- Heated face of a hair straightener; two per iron, 400,000 a year.
- Hair slides along it at up to 232 °C. The flat face must be at least 32 × 90 mm and even in heat.
- Datum: working face z 0, centre line y 0.
- Heater: 70 × 18 × 1.5 mm, 82 W when hot, lies on the back.
- Spring sheet: 21.2 wide, 0.4 thick, slides in from one end over the heater. It presses the heater down with about 27 N and needs a stop above it at z 4.9.
- Carrier: slides on from the same end. Its hooks reach in to y ±12.3 with their tops at z 4.75, and it bears down at z 6.15 over y ±10.7 to 11.7.
- Housing: rim at z 3.5, outside y ±19; the plate moves 0.5 toward it.
- Length available: 101 mm between end guards.

Even heat and two sliding neighbours suggest one constant section: 6063-T6 aluminium, extruded, sawn to 100 mm, tumbled and given a glossy ceramic coat for the hair to slide on.

The plate is 38 mm wide and 2 mm thick over the heater. Its edges are 2.7 mm thick, which carries each side's 82 × 10/38 = 21.6 W outward with a drop of 21.6 × 10/(2 × 0.2 × 270) = 2 K. They still clear the rim by 0.8 mm, more than the 0.5 mm of travel.

Two T-shaped rails stand on the back. Their inner ledges hold the spring sheet down at z 4.9, and their outer ledges take the carrier's hooks. The 18.6 mm between the inner ledges lets the heater pass. Low steps beside the bed keep the heater central.

The working face's long edges have a 1.2 mm radius so that they do not crease hair, which leaves 35.6 mm flat. Other corners have 0.4 mm, for the die and the coat.

CAD program (FreeCAD, mm):

```python
"""Plate."""

import FreeCAD as App
import Part
from FreeCAD import Vector

HEAD_RIM = 3.5
PLATE_L = 100
PLATE_W = 38
PLATE_T = 2
RAIL_IN, RAIL_OUT, LEDGE, LEDGE_Z, RAIL_TOP = 10.8, 12, 1.5, 4.9, 6
HEATER_W = 18
FLOAT = 0.5


def plate_section():
    half, lip, bed = PLATE_W / 2, HEAD_RIM - FLOAT - 0.3, HEATER_W / 2 + 0.3
    right = [(half, 0), (half, lip), (RAIL_OUT, lip), (RAIL_OUT, LEDGE_Z), (RAIL_OUT + LEDGE, LEDGE_Z),
             (RAIL_OUT + LEDGE, RAIL_TOP), (RAIL_IN - LEDGE, RAIL_TOP), (RAIL_IN - LEDGE, LEDGE_Z), (RAIL_IN, LEDGE_Z),
             (RAIL_IN, PLATE_T + 1), (bed, PLATE_T + 1), (bed, PLATE_T)]
    return right + [(-y, z) for y, z in right[::-1]]


def lengthwise_edges(shape):
    return [e for e in shape.Edges if abs(e.Length - PLATE_L) < 1e-6]


def make_plate():
    points = [Vector(-PLATE_L / 2, y, z) for y, z in plate_section()]
    section = Part.Face(Part.makePolygon(points + points[:1]))
    plate = section.extrude(Vector(PLATE_L, 0, 0))
    plate = plate.makeFillet(0.4, [e for e in lengthwise_edges(plate) if e.CenterOfMass.z > 1e-6])
    return plate.makeFillet(1.2, [e for e in lengthwise_edges(plate) if e.CenterOfMass.z < 1e-6])


result = make_plate()
Part.show(result)
```
